- Job: lower frame of a radio-controlled paramotor trike. It joins mast, rear legs and nose, carries the battery bed and houses the speed controller.
- Datum: rear face x = 0, mid-plane y = 0, underside z = 0.
- Mast: two M3 screws enter the rear face at y ±6, z 48.5.
- Legs: M3 screws at y ±5.5 and ±15.5, z 39 in the rear face, and in the sides (y ±21) at x 27.5, z 6.
- Nose: its mating face leans back 15 degrees through x 100, z -1. M3 screws at y ±15, 8 mm up that face, are driven from the keel's side.
- Battery bed: 83 x 42 x 3 mm, underside at z 21, from x 11, with an 11 mm wide, 5 mm long rear tongue. Two 2.2 mm screws hold its front.
- A 52 mm wide, 1.5 mm thick strap passes under the bed.
- Controller: 50 x 25 x 10 mm, needs air all round. Leads leave at both ends.
- Servo leads: the controller's and the steering servo's run to the receiver on the mast through the bulkhead's right side (-y), at x 5.5, z 14. Their plugs, 14 x 7.9 x 2.5 mm, must pass too.
- Loads: 10 N of thrust forward at z 88; in a landing 30 N up at the nose wheel, x 177, shared with two front struts.
- Dry use; 150 a year.

The keel has to be a box for the controller and a post for the mast, so I print both as one PETG piece, floor down. The tray has 2.4 mm walls and an 11 mm thick bulkhead rising to z 53.

Floor-down printing puts the layers across the bulkhead's bending. Its weak section is at the bed's mortise, where 28 - 11.4 = 16.6 mm of width remains. If it took all the thrust, 10 x 67 = 670 N mm on 335 mm³ gives 2 MPa. Nose landings, shared with the struts, need a test.

Two ribs lift the controller 3.5 mm above four floor slots of 36 x 4 mm. Air enters by an 18 mm front mouth and leaves by the slots and a 12 x 14 mm rear duct.

Two sloping channels run out through the floor behind the nose screws. They let the driver in and also vent the tray, but they open rearward and so don't scoop air. A 1.8 mm deep slot under the bed passes the strap.

CAD program (FreeCAD, mm):

```python
"""Keel."""

import FreeCAD as App
import Part
from FreeCAD import Vector
from math import radians, tan

M3_CLEAR = 3.4
INSERT_D, INSERT_DEPTH, PILOT_D, PILOT_DEPTH = 4, 7, 1.9, 8  # for heat-set M3 inserts and 2.2 tapping screws
PLAY = 0.4
KEEL_Z, KEEL_L, KEEL_W, KEEL_H = 53, 100, 42, 21
WALL, FRONT_T = 2.4, 6.4  # the nose's screws grip FRONT_T
BULKHEAD_T, BULKHEAD_H, TAIL_W = 11, 53, 28
MOUTH_W, SCOOP_L, SCOOP_W, DUCT_W, DUCT_H = 18, 32, 7.2, 12, 14  # cooling air enters in front and leaves toward the propeller
VENTS, VENT_X, VENT_PITCH, VENT_L, VENT_W, RIB_H = 4, 38, 8, 36, 4, 3.5  # two ribs hold the speed controller clear of the vents
BED_T = 3
TONGUE_W = 11
BATTERY_L = 52
WRAP_T = 1.5
MAST_Z = 97
MAST_T = 10
NOSE_Z = 52
RAKE = 15
HIP_H = 10
MAST_SCREW_Y, LEG_SCREWS_Y, BRACE_SCREW, NOSE_SCREW, BED_SCREW_Y = 6, (5.5, 15.5), (37.5, 59), (15, 8), 16
CONTROLLER_X = 54
CONTROLLER_L = 50
SIDES = (-1, 1)  # right, left
NOSE_X = MAST_T + KEEL_L
BED_X = MAST_T + BULKHEAD_T
BED_Z = KEEL_Z + KEEL_H
BED_L = NOSE_X - (BED_Z - NOSE_Z) * tan(radians(RAKE)) - BED_X  # the keel's front leans back, square to the nose

# Places in the keel's own frame
NOSE_PLANE = App.Placement(
    Vector(KEEL_L, 0, NOSE_Z - KEEL_Z),
    App.Rotation(Vector(0, 1, 0), -90 - RAKE),
)
MAST_SEATS = [(side * MAST_SCREW_Y, (MAST_Z + KEEL_Z + BULKHEAD_H) / 2 - KEEL_Z) for side in SIDES]
LEG_SEATS = [(side * y, MAST_Z - HIP_H / 2 - KEEL_Z) for side in SIDES for y in LEG_SCREWS_Y]
BRACE_SEAT = (BRACE_SCREW[0] - MAST_T, BRACE_SCREW[1] - KEEL_Z)
NOSE_SEATS = [(NOSE_SCREW[1], side * NOSE_SCREW[0]) for side in SIDES]
BED_SEATS = [(BULKHEAD_T + BED_L - FRONT_T / 2, side * BED_SCREW_Y) for side in SIDES]


def box_at(x, z, length, width, height):
    """A box that starts at x and z, centred across the keel."""
    return Part.makeBox(length, width, height, Vector(x, -width / 2, z))


def prism(points, direction):
    """A closed outline, extruded."""
    return Part.Face(Part.makePolygon(points + points[:1])).extrude(direction)


def slot_at(x, y, length, width, height):
    """A slot along the keel, centred on x and y, that starts at z = 0."""
    r = width / 2
    left, right = x - length / 2 + r, x + length / 2 - r
    a, b = Vector(left, y - r, 0), Vector(right, y - r, 0)
    c, d = Vector(right, y + r, 0), Vector(left, y + r, 0)
    outline = Part.Wire([
        Part.LineSegment(a, b).toShape(),
        Part.Arc(b, Vector(right + r, y, 0), c).toShape(),
        Part.LineSegment(c, d).toShape(),
        Part.Arc(d, Vector(left - r, y, 0), a).toShape(),
    ])
    return Part.Face(outline).extrude(Vector(0, 0, height))


keel = prism(
    [
        Vector(BULKHEAD_T, -KEEL_W / 2, 0),
        Vector(KEEL_L + (NOSE_Z - KEEL_Z) * tan(radians(RAKE)), -KEEL_W / 2, 0),
        Vector(BULKHEAD_T + BED_L, -KEEL_W / 2, KEEL_H),
        Vector(BULKHEAD_T, -KEEL_W / 2, KEEL_H),
    ],
    Vector(0, KEEL_W, 0),
)
keel = keel.cut(box_at(BULKHEAD_T + WALL, WALL, BED_L - WALL - FRONT_T, KEEL_W - 2 * WALL, KEEL_H))
# the wrap passes under the bed
keel = keel.cut(box_at(BULKHEAD_T, KEEL_H - WRAP_T - 0.3, BATTERY_L + 2 * PLAY, KEEL_W, KEEL_H))

half = [
    (TAIL_W / 2, 0),
    (TAIL_W / 2, KEEL_H + BED_T),
    (KEEL_W / 2, MAST_Z - HIP_H - KEEL_Z),
    (KEEL_W / 2, BULKHEAD_H),
]
bulkhead = prism(
    [Vector(0, y, z) for y, z in half] + [Vector(0, -y, z) for y, z in reversed(half)],
    Vector(BULKHEAD_T, 0, 0),
)
keel = keel.fuse(bulkhead)

# mortise for the bed's tongue
keel = keel.cut(box_at(0, KEEL_H, BULKHEAD_T, TONGUE_W + PLAY, BED_T + PLAY))
# way for leads and cooling air
keel = keel.cut(box_at(0, 2 * WALL, 2 * BULKHEAD_T, DUCT_W, DUCT_H))
keel = keel.cut(box_at(BULKHEAD_T + BED_L - FRONT_T, 2 * WALL, 2 * FRONT_T, MOUTH_W, KEEL_H))

# channels through which the nose's screws are driven from below; they also vent the tray
channels = Part.Compound([
    Part.makeBox(2 * FRONT_T, SCOOP_W, SCOOP_L, Vector(x - FRONT_T, y - SCOOP_W / 2, FRONT_T))
    for x, y in NOSE_SEATS
])
channels.Placement = NOSE_PLANE
keel = keel.cut(channels)

# the servo leads and their plugs pass here
keel = keel.cut(Part.makeBox(5, TAIL_W, 8.8, Vector(BULKHEAD_T / 2 - 5 / 2, -TAIL_W, DUCT_H - 8.8 / 2)))

# vents under the speed controller
keel = keel.cut([
    slot_at(VENT_X, (i - (VENTS - 1) / 2) * VENT_PITCH, VENT_L, VENT_W, WALL)
    for i in range(VENTS)
])

# ribs
for side in SIDES:
    rib = box_at(CONTROLLER_X - MAST_T - CONTROLLER_L / 2, WALL, CONTROLLER_L, WALL, RIB_H)
    keel = keel.fuse(rib.translated(Vector(0, side * VENT_PITCH, 0)))

# bosses for the legs' screws in the keel's sides
for side in SIDES:
    x, z = BRACE_SEAT
    boss = box_at(x - 5, z - 5, 10, INSERT_DEPTH, 10)
    keel = keel.fuse(boss.translated(Vector(0, side * (KEEL_W - INSERT_DEPTH) / 2, 0)))
    keel = keel.cut(
        Part.makeCylinder(INSERT_D / 2, INSERT_DEPTH, Vector(x, side * KEEL_W / 2, z), Vector(0, -side, 0))
    )

# screw holes for the bed, the mast and legs, and the nose
keel = keel.cut([
    Part.makeCylinder(PILOT_D / 2, PILOT_DEPTH, Vector(x, y, KEEL_H), Vector(0, 0, -1))
    for x, y in BED_SEATS
])
keel = keel.cut([
    Part.makeCylinder(INSERT_D / 2, INSERT_DEPTH + 2, Vector(0, y, z), Vector(1, 0, 0))
    for y, z in MAST_SEATS + LEG_SEATS
])
nose_holes = Part.Compound([
    Part.makeCylinder(M3_CLEAR / 2, FRONT_T, Vector(x, y, 0))
    for x, y in NOSE_SEATS
])
nose_holes.Placement = NOSE_PLANE
keel = keel.cut(nose_holes)

result = keel.removeSplitter()
Part.show(result)
```
